Two batteries, each 50 x 120 x 70 mm and 905 g, slide up side by side into sockets in a drone's tail. A hatch below must hold them there, close the belly flush and come off by hand. Measured from the tail's tip and the hull's seam, the opening is 103 mm wide and runs from 109.5 to 262.5 mm. The belly's depth grows from about 84 to 116 mm along it. The batteries' undersides lie at 76.5 mm below the seam, and a foam pad 4 mm thick is to be squeezed by 1 mm. Under each battery, 25.5 mm from the middle and at station 216, hangs a handle 48 mm long, 6 mm wide and 22 mm deep. M5 threads wait at station 117.5, 79.5 mm below the seam, and at 254.5, 110 mm below. A hard landing brings three times the batteries' weight. 60 are needed a year.

The space between batteries and belly is a wedge, thin behind and deep in front. A hollow body fills it: flat on top to press the pad, curved below to match the hull. Sintered PA12 makes that shape without tools, and its outside is painted like the belly.

The tray is 102 x 152 mm, with 0.5 mm of play all round. Its outer skin is 1.2 mm and its top 1.5 mm, joined by two inner ribs that part three hollows. Six 24 mm holes in the top let the loose powder out. Two slots of 9 x 51 mm take the handles, which reach down into the hollows.

At the front the top steps down to the lower thread. The landing load is 1.81 kg x 9.81 x 3 = 53 N, so each of the two thumb screws holds about 27 N. Both grip 4.5 mm of nylon, and the collars under their heads sink into 11 mm bores.

The model, in build123d:

```python
"""Battery tray. The hatch under the batteries, flush with the belly; it is hollow, and its pad presses them up against their sockets."""

import math
from functools import cache
from build123d import *

RIGHT, LEFT = SIDES = (1, -1)
CLEAR = {3: 3.4, 4: 4.5, 5: 5.5}  # clearance holes, ISO 273
LENGTH = 1376
BELLY = 116
FLAT_FROM, FLAT_TO = 262, 1104  # the flat floor of the belly
HULL = [  # station, half width at the chine, height, depth, half width of the floor
    (0, 0, 0, 0, 0),
    (28, 61, 18, 44, 38),
    (96, 98, 37, 79, 64),
    (190, 120, 61, 104, 86),
    (FLAT_FROM, 132, 81, BELLY, 99),
    (385, 146, 113, BELLY, 107),
    (580, 161, 158, BELLY, 114),
    (785, 163, 196, BELLY, 114),
    (990, 154, 215, BELLY, 108),
    (FLAT_TO, 144, 212, BELLY, 100),
    (1190, 133, 200, 106, 90),
    (1280, 116, 170, 80, 76),
    (1349, 81, 108, 44, 52),
    (LENGTH, 0, 0, 0, 0),
]
CROWN_FLANK, CROWN_TOP, TUMBLEHOME, BILGE = 0.82, 0.7, 0.08, 0.12  # the section's shape, as parts of its sizes
SLOT = 12
POWER_FLANGE = 4
KEEL_FROM = 268
BAY_WALL = 1.5
BAY_PLAY = 0.5
DOCK_AT = 216
TRAY_END, TRAY_GRIP, TRAY_FRONT_Z, TRAY_SKIN, BATTERY_PAD, BATTERY_SQUEEZE = 16, 4.5, -110, 1.2, 4, 1
WALL = 2.5
BATTERY_AT = 186
BATTERY_WIDTH = 50
BATTERY_LENGTH = 120
BATTERY_HEIGHT = 70
HANDLE_LENGTH = 48
HANDLE_WIDTH = 6
HANDLE_PLAY = 1.5
BAY_HALF = BATTERY_WIDTH + 3 * BAY_PLAY
BAY_FROM, BAY_TO = (BATTERY_AT + way * (BATTERY_LENGTH / 2 + BAY_PLAY) for way in (-1, 1))
BATTERY_Z = -WALL - POWER_FLANGE - BATTERY_HEIGHT
TRAY_Z = BATTERY_Z - BATTERY_PAD + BATTERY_SQUEEZE
TRAY_SCREWS = [Pos(0, BAY_FROM - TRAY_END / 2, TRAY_Z), Pos(0, BAY_TO + TRAY_END / 2, TRAY_FRONT_Z)]
DOCKS = [Pos(side * (BATTERY_WIDTH / 2 + BAY_PLAY), DOCK_AT, -WALL) for side in SIDES]


def rod(place, diameter, start, end):
    """A cylinder along the z axis of a place."""
    return Solid.make_cylinder(diameter / 2, end - start, Plane(place).offset(start))


def block(xs, ys, zs):
    return Solid.make_box(abs(xs[1] - xs[0]), abs(ys[1] - ys[0]), abs(zs[1] - zs[0]), Plane((min(xs), min(ys), min(zs))))


def slopes_of(rows):
    """At each row, the slopes of smooth curves through the rows that never overshoot them."""
    spans = [b[0] - a[0] for a, b in zip(rows, rows[1:])]
    rates = [[(v - u) / h for u, v in zip(a[1:], b[1:])] for a, b, h in zip(rows, rows[1:], spans)]
    between = [[3 * (g + h) / ((2 * h + g) / p + (h + 2 * g) / q) if p * q > 0 else 0 for p, q in zip(a, b)] for a, b, g, h in zip(rates, rates[1:], spans, spans[1:])]
    return [rates[0], *between, rates[-1]]


def spans_of(rows, slopes):
    """Four control rows for each span of those curves."""
    handle = lambda k, reach: (rows[k][0] + reach, *(size + reach * slope for size, slope in zip(rows[k][1:], slopes[k])))
    return [[a, handle(k, (b[0] - a[0]) / 3), handle(k + 1, (a[0] - b[0]) / 3), b] for k, (a, b) in enumerate(zip(rows, rows[1:]))]


def patches(section, spans):
    """A section lofted through the spans: one face for each span and each of its curves. Level faces are true planes."""
    faces = []
    for span in spans:
        for net in zip(*(section(*row) for row in span)):
            patch = Face.make_bezier_surface([list(curve) for curve in net])
            faces.append(Face(patch.outer_wire()) if len({z for curve in net for _, _, z in curve}) == 1 else patch)
    return faces


def crown(y, half, height, depth, floor):
    """The section above the chine: the control points of one arch."""
    right = [(half, 0), (half - TUMBLEHOME * height, CROWN_FLANK * height), (CROWN_TOP * half, (1.6 - CROWN_FLANK / 2) * height)]
    return [[(x, y, z) for x, z in right + [(-x, z) for x, z in right[::-1]]]]


def bilge(y, half, height, depth, floor):
    """The section below the chine: sloping sides, round corners and a flat floor."""
    corner = [(floor + BILGE * (half - floor), y, (BILGE - 1) * depth), (floor, y, -depth), ((1 - BILGE) * floor, y, -depth)]
    right = [[(half, y, 0), corner[0]], corner]
    left = [[(-x, y, z) for x, y, z in curve[::-1]] for curve in right[::-1]]
    return [*right, [corner[-1], left[0][0]], *left]


def lining(*row):
    return crown(*row) + [curve[::-1] for curve in bilge(*row)[::-1]]


def hull_rows(inset):
    """The rows of the hull, inset from its skin."""
    rows = [(inset, 0, 0, 0, 0)]
    for (y, half, height, depth, floor), slopes in zip(HULL[1:-1], slopes_of(HULL)[1:]):
        side, up, down, edge = (inset * math.hypot(1, slope) for slope in slopes)
        lean = (half - floor) / depth
        rows.append((y, half - side * math.hypot(1, lean / 2), height - up, depth - down, floor - edge * math.hypot(1, lean) + down * lean))
    return [*rows, (LENGTH - inset, 0, 0, 0, 0)]


def hull_spans(inset):
    """The hull's control rows; both tips are round."""
    spans = spans_of(hull_rows(inset), slopes_of(HULL))
    for k, way in ((0, 1), (-1, -1)):
        tip, _, handle, row = spans[k][::way]
        handle = [2 * h - r for h, r in zip(handle, row)]
        spans[k] = [tip, (tip[0], *(size / 2 for size in handle[1:])), handle, row][::way]
    return spans


@cache
def hull_faces(section, inset):
    return patches(section, hull_spans(inset))


def chine(inset):
    """The rim of a half hull."""
    return Wire([Edge.make_bezier(*((side * row[1], row[0], 0) for row in span)) for span in hull_spans(inset) for side in SIDES])


@cache
def hull(section, inset=0):
    """The solid inside one kind of section."""
    faces = hull_faces(section, inset)
    return Solid(Shell(faces if section is lining else [*faces, Face(chine(inset))])).clean()


def tray_outline(gap=0):
    """The battery hatch seen from below, smaller by a gap."""
    with BuildSketch() as outline:
        with Locations((0, BATTERY_AT)):
            RectangleRounded(2 * (BAY_HALF - gap), BAY_TO - BAY_FROM + 2 * (TRAY_END - gap), SLOT / 2 + 1 - gap)
    return outline.sketch


def handle_slots():
    """Room for the batteries' handles."""
    with BuildSketch() as slots:
        with Locations([(dock.position.X, DOCK_AT) for dock in DOCKS]):
            RectangleRounded(HANDLE_WIDTH + 2 * HANDLE_PLAY, HANDLE_LENGTH + 2 * HANDLE_PLAY, 2)
    return slots.sketch


pitch = (2 * (BAY_HALF - BAY_PLAY) - BAY_WALL) / 3
with BuildPart() as pockets:
    with BuildSketch(Plane.XY.offset(-BELLY)):
        with Locations((0, BATTERY_AT)):
            with GridLocations(pitch, 0, 3, 1):
                RectangleRounded(pitch - BAY_WALL, BATTERY_LENGTH - 2 * WALL, 4)
    extrude(amount=BELLY + TRAY_Z - BAY_WALL)
    add(hull(lining, TRAY_SKIN), mode=Mode.INTERSECT)
    with BuildSketch(Plane.XY.offset(TRAY_Z)):
        with Locations((0, BATTERY_AT)):
            with GridLocations(pitch, BATTERY_LENGTH - 32, 3, 2):
                Circle(12)
        add(handle_slots())
    extrude(amount=-BAY_WALL)
with BuildPart() as tray:
    extrude(Pos(0, 0, TRAY_Z) * tray_outline(BAY_PLAY), -BELLY)
    add(hull(bilge), mode=Mode.INTERSECT)
    add([pockets.part, block((-BAY_HALF, BAY_HALF), (BAY_TO - BAY_PLAY, KEEL_FROM), (TRAY_FRONT_Z, 0))], mode=Mode.SUBTRACT)
    add([hole for screw in TRAY_SCREWS for hole in (rod(screw, CLEAR[5], -TRAY_GRIP, 0), rod(screw, 11, -20, -TRAY_GRIP))], mode=Mode.SUBTRACT)

result = tray.part
```
